This pin joins the halves of a drone's folding arm and pulls them together, so that friction brakes the arm. Positions are along the pin, from the joint's middle.

1. The moving tongue has two bronze bushes, bored 8.02 mm, with flange faces at +9 and -9.
2. The fork's cheeks stand outside them: from +9.2 to +16, bored 11 mm, and from -9 to -16, bored 8 mm.
3. A disc spring pack, 8.2 mm inside and 15 mm outside, sits on the face at -16. Free, it is 7.2 mm long; held at a length of 6.7 mm it pushes with 3.1 kN. That pull must reach the flange at +9, and careful tightening must not be needed to set it.
4. A washer, 15 x 2 mm with a 5.3 mm hole, covers the springs. An M5 x 8 screw, set with thread lock, holds it.
5. Thrust adds 2 kN across the pin.
6. The arm swings 90° by hand, outdoors, in dust and rain.
7. 300 a year.

A stepped pin lets the springs pull on one bush without squeezing the fork. The thin part, 7.96 mm, runs through bushes and far cheek. The thick part, 10.96 mm, fills the 11 mm cheek, and its shoulder bears on the flange at +9 with about 70 MPa.

From that shoulder the thin part is 31.7 mm long and ends at -22.7, exactly 6.7 mm beyond the cheek. The washer seats hard on this end, so the pin's length sets the spring force, however firmly the screw is turned. But the springs are squeezed by only 0.5 mm, and 0.1 mm more or less changes their force by about 0.5 kN. The 31.7 mm must therefore be held to ±0.05 mm; a common ±0.3 mm would give anything from 1.4 to 4.7 kN. The 25 mm from the flange at +9 to the face at -16 counts just as much.

The end has an M5 thread, 7.5 mm deep. Round it 30 mm² of steel remain, and 3.1 kN gives 103 MPa. The head stands 3 mm out of the fork, with flats 9 mm apart for a spanner.

Stainless 420 resists rain and can be hardened against wear. The pin is turned, its flats are milled, and after hardening both diameters are ground. A grinding wheel can't leave a sharp corner at the shoulder: its radius would ride on the edge of the bush's bore, which has only 0.03 mm of play a side. So the thin part has a groove 1 mm wide and 0.2 mm deep, right against the shoulder. The 45 mm² left there carry 3.1 kN at 69 MPa.

The model, in build123d:

```python
"""Fold pin. Its washer seats on its end, which sets the disc springs' length; a spanner holds it by the flats.
The origin is at the shoulder, the brief's +9, and z runs towards the threaded end, the brief's minus way."""

from build123d import *

PITCH = {3: 0.5, 4: 0.7, 5: 0.8, 6: 1.0, 8: 1.25}
CORE = {3: 2.5, 4: 3.3, 5: 4.2, 6: 5.0, 8: 6.8}
PIN_D = 8
FORK_W = 32
TONGUE_W = 16
PIN_PLAY = 0.04
BUSH_FLANGE_T = 1
PIN_BIG_D, PIN_FLATS, PIN_GRIP, PIN_THREAD = 11, 9, 3, 7.5
BRAKE_FITTED = 6.7
GROOVE_W, GROOVE_DEPTH = 1, 0.2  # the grinding wheel runs out in it, against the shoulder
UP = (Align.CENTER, Align.CENTER, Align.MIN)
CUT = Mode.SUBTRACT
Z = Vector(0, 0, 1)


def block(x0, x1, y0, y1, z0, z1, mode=Mode.ADD):
    with Locations(((x0 + x1) / 2, (y0 + y1) / 2, (z0 + z1) / 2)):
        Box(abs(x1 - x0), abs(y1 - y0), abs(z1 - z0), mode=mode)


def rod(at, way, d, length, mode=Mode.ADD):
    with Locations(Plane(at, z_dir=way)):
        Cylinder(d / 2, length, align=UP, mode=mode)


def hole(at, way, d, depth):
    rod(at, way, d, depth, CUT)


def tapped(at, way, size, depth):
    """A blind metric thread, drilled three pitches deeper."""
    hole(at, way, size, depth)
    hole(at, way, CORE[size], depth + 3 * PITCH[size])


def outline(points, corner=0, plane=Plane.XY):
    with BuildSketch(plane) as sketch:
        Polygon(*points, align=None)
        if corner:
            fillet(sketch.vertices(), corner)
    return sketch.sketch


def turned(profile, mode=Mode.ADD):
    """Revolves (radius, z) about z."""
    revolve(outline(profile, plane=Plane.XZ), Axis.Z, mode=mode)


SHOULDER_Y = TONGUE_W / 2 + BUSH_FLANGE_T
PIN_L, PIN_BIG_L = SHOULDER_Y + FORK_W / 2 + BRAKE_FITTED, FORK_W / 2 - SHOULDER_Y + PIN_GRIP


def flats(across, low, high):
    for side in (-1, 1):
        block(-across, across, side * across / 2, side * across, low, high, CUT)


r, big = (PIN_D - PIN_PLAY) / 2, (PIN_BIG_D - PIN_PLAY) / 2
with BuildPart() as part:
    turned([(0, -PIN_BIG_L), (big, -PIN_BIG_L), (big, 0), (r - GROOVE_DEPTH, 0), (r - GROOVE_DEPTH, GROOVE_W), (r, GROOVE_W),
        (r, PIN_L - 0.4), (r - 0.4, PIN_L), (0, PIN_L)])
    flats(PIN_FLATS, -PIN_BIG_L, PIN_GRIP - PIN_BIG_L)
    tapped((0, 0, PIN_L), -Z, 5, PIN_THREAD)

result = part.part
```
